A flight controller needs a flat, level place at the centre of a spray drone. It measures up to 75 x 55 mm, weighs 0.15 kg and is stuck down with foam tape.

Under it is an open eight-sided well, 100 mm across its flats, from which the signal leads come up. Their plugs are up to 20 x 6 mm. Four posts with M3 threads stand in the well, 44.5 mm from its centre on the fore-and-aft and the cross axes, with their tops level. The screws have 5.7 mm heads.

There is free room 130 mm square and, over the middle, 30 mm of height above the posts. The place is dry, under a cover. At three times its weight the controller presses with less than 5 N. Quantity: 3,000 a year.

With less than 5 N to carry on four posts, a flat sheet is enough. I use 2 mm ABS. It doesn't conduct, so a loose plug can't short on it, and a steel-rule die cuts outline, holes and slots in one stroke.

The plate is 104 mm square, which covers the 100 mm well, and its corners are rounded to 12 mm. Four 3.4 mm holes sit over the posts.

The leads come up through four slots, 24 x 8 mm, which pass the 20 x 6 mm plugs. They lie at x = ±20 and y = ±38 mm, in pairs on two opposite sides. Between them, and between the screw heads on the other axis, about 83 x 68 mm stays flat and clear for the controller. The leads can rise in front of the controller or behind it.

The part in FreeCAD (millimetres):

```python
"""Controller plate. Takes the buyer's flight controller; signal leads rise through its slots"""

import FreeCAD as App
import Part
from FreeCAD import Vector

M3_CLEAR = 3.4
WELL_POST = 44.5
CONTROLLER_W = 104
CONTROLLER_T = 2
CONTROLLER_R, CONTROLLER_SLOT_AT, CONTROLLER_SLOT = 12, (20, 38), (24, 8)


def cross(r):
    return [(r, 0), (0, r), (-r, 0), (0, -r)]


def slot(x, y, length, width):
    r = width / 2
    h = length / 2 - r
    wire = Part.Wire([
        Part.LineSegment(Vector(x - h, y - r, 0), Vector(x + h, y - r, 0)).toShape(),
        Part.Arc(Vector(x + h, y - r, 0), Vector(x + h + r, y, 0), Vector(x + h, y + r, 0)).toShape(),
        Part.LineSegment(Vector(x + h, y + r, 0), Vector(x - h, y + r, 0)).toShape(),
        Part.Arc(Vector(x - h, y + r, 0), Vector(x - h - r, y, 0), Vector(x - h, y - r, 0)).toShape(),
    ])
    return Part.Face(wire).extrude(Vector(0, 0, CONTROLLER_T))


plate = Part.makeBox(CONTROLLER_W, CONTROLLER_W, CONTROLLER_T,
                     Vector(-CONTROLLER_W / 2, -CONTROLLER_W / 2, 0))
corners = [e for e in plate.Edges if abs(e.CenterOfMass.z - CONTROLLER_T / 2) < 1e-6]
plate = plate.makeFillet(CONTROLLER_R, corners)

for x, y in cross(WELL_POST):
    plate = plate.cut(Part.makeCylinder(M3_CLEAR / 2, CONTROLLER_T, Vector(x, y, 0)))

for sx in (-1, 1):
    for sy in (-1, 1):
        plate = plate.cut(slot(sx * CONTROLLER_SLOT_AT[0], sy * CONTROLLER_SLOT_AT[1], *CONTROLLER_SLOT))

result = plate
Part.show(result)
```
